A small chain-oil pump sits on top of a saw's 8 mm steel deck, where branches and falling bark would tear at it. Measured from its centre on the deck, it is 62 mm long in x, 36 mm in y and 18 mm high; the heads of its two screws reach 24 mm. An adjusting screw with a 10 mm hexagon rises to 37 mm at the centre and must stay within reach of a spanner. Three thin oil tubes leave in the y direction, 9 mm above the deck. Protect the pump with something that comes off in the field; 100 a year.

The tubes leave on one side, so the cover can be a bridge with open ends. That needs only four folds in one strip of S355, 3 mm thick, laser-cut and then painted.

Its top is 30 mm above the deck outside and 27 mm inside, which leaves 3 mm over the pump's screw heads. The inside width of 86 mm gives 12 mm on each side of the pump. In the tubes' direction it is 92 mm long, so the pump's tube connections lie under cover.

A 13 mm hole in the middle lets the adjusting screw stand through by 7 mm. The hexagon measures 11.5 mm over its corners, so the cover lifts off past it and the oil can be set with the cover on.

The feet turn outward and have one 6.6 mm hole each, 62 mm from the centre. Two M6 screws into the tapped deck hold it.

The part in CadQuery (millimetres):

```python
"""Pump cover. The origin is the pump's centre on the deck, but here y points up from the deck and z runs along the tubes."""

import cadquery as cq

CLEAR = {6: 6.6, 8: 9, 10: 11, 12: 13.5, 16: 17.5}
COVER_T = 3
COVER_R = 5
PUMP_COVER_SCREWS = [(-62, 0), (62, 0)]
PUMP_COVER_PATH = [(72, 3), (46, 3), (46, 30), (-46, 30), (-46, 3), (-72, 3)]

path = PUMP_COVER_PATH
back = [(-72, 0), (-46 + COVER_T, 0), (-46 + COVER_T, 30 - COVER_T), (46 - COVER_T, 30 - COVER_T), (46 - COVER_T, 0), (72, 0)]
length = 92
screws = PUMP_COVER_SCREWS
d = 6

piece = cq.Workplane("XY", origin=(0, 0, -length / 2)).polyline(path + back).close().extrude(length)

# inside of the bends, then outside
piece = (
    piece.edges("|Z")
    .filter(lambda e: abs(e.Center().x) < 50 and 1 < e.Center().y < 29)
    .fillet(COVER_R)
)
piece = (
    piece.edges("|Z")
    .filter(lambda e: abs(e.Center().x) < 50 and not 1 < e.Center().y < 29)
    .fillet(COVER_R + COVER_T)
)

# screw holes in the flanges, and the pump's hole in the top
result = (
    piece.copyWorkplane(cq.Workplane("XZ"))
    .pushPoints(screws)
    .hole(CLEAR[d])
    .pushPoints([(0, 0)])
    .hole(13)
)
```
